A wheeled platform carries a lifting column at its centre and a stack of ballast sacks on its deck. This part is one side of its square base.

- The base is 1,250 mm square outside. Four of these parts form it, meeting at right angles.
- Castors stand under the corners, their swivel axes 585 mm from the centre both ways.
- Inner members, 80 mm wide and 50 mm deep, butt against the inner side 150 mm either side of its middle. A 3 mm deck lies flush on top of all of them.
- Worst load, with the jib out over this side: 2.9 kN down at each inner member, plus 1.8 kN spread along the length. The castors support the ends.
- The neighbours are mild steel. Indoor use, cement dust.
- 800 a year.

Between castors 1,170 mm apart, the two point loads give 2.9 kN × 435 mm = 1.26 kN m, and the spread load adds 0.26 kN m. A rectangular tube of 80 × 50 × 4 mm, laid flat, matches the inner members' depth, so the deck lies level. Its section modulus is about 14 cm³, so the stress is about 110 MPa, which S235 carries.

The tube is sawn from stock with a 45° mitre at each end, 1,250 mm long outside and 1,090 mm inside. Mitres let four identical pieces close the square with no open tube ends to collect cement. The welded corners also seal the tube, so a 6 mm hole in the middle of the underside lets hot air out during welding. It takes only a little from the section there.

The model, in CadQuery:

```python
"""Frame rail."""

from math import radians, tan
import cadquery as cq

PLATFORM = 1250
FRAME_TUBE = (80, 50, 4)  # width, height, wall
VENT_D = 6  # in every closed tube
RAIL_L = PLATFORM - FRAME_TUBE[0]

w, h, wall = FRAME_TUBE
length = RAIL_L
mitre = 45

# Hollow section along X
blank = length + 2 * w
bore = cq.Workplane("XY").box(blank, w - 2 * wall, h - 2 * wall).edges("|X").fillet(wall)
tube = cq.Workplane("XY").box(blank, w, h).edges("|X").fillet(2 * wall).cut(bore)

# each end is sawn at the mitre
run = w * tan(radians(mitre))
sawn = (
    cq.Workplane("XY")
    .polyline([
        (-length / 2 - run, -w),
        (length / 2 + run, -w),
        (length / 2 - run, w),
        (-length / 2 + run, w),
    ])
    .close()
    .extrude(h, both=True)
)
tube = tube.intersect(sawn)

vent = cq.Workplane("XY", origin=(0, 0, -h / 2)).circle(VENT_D / 2).extrude(wall)

result = tube.cut(vent)
```
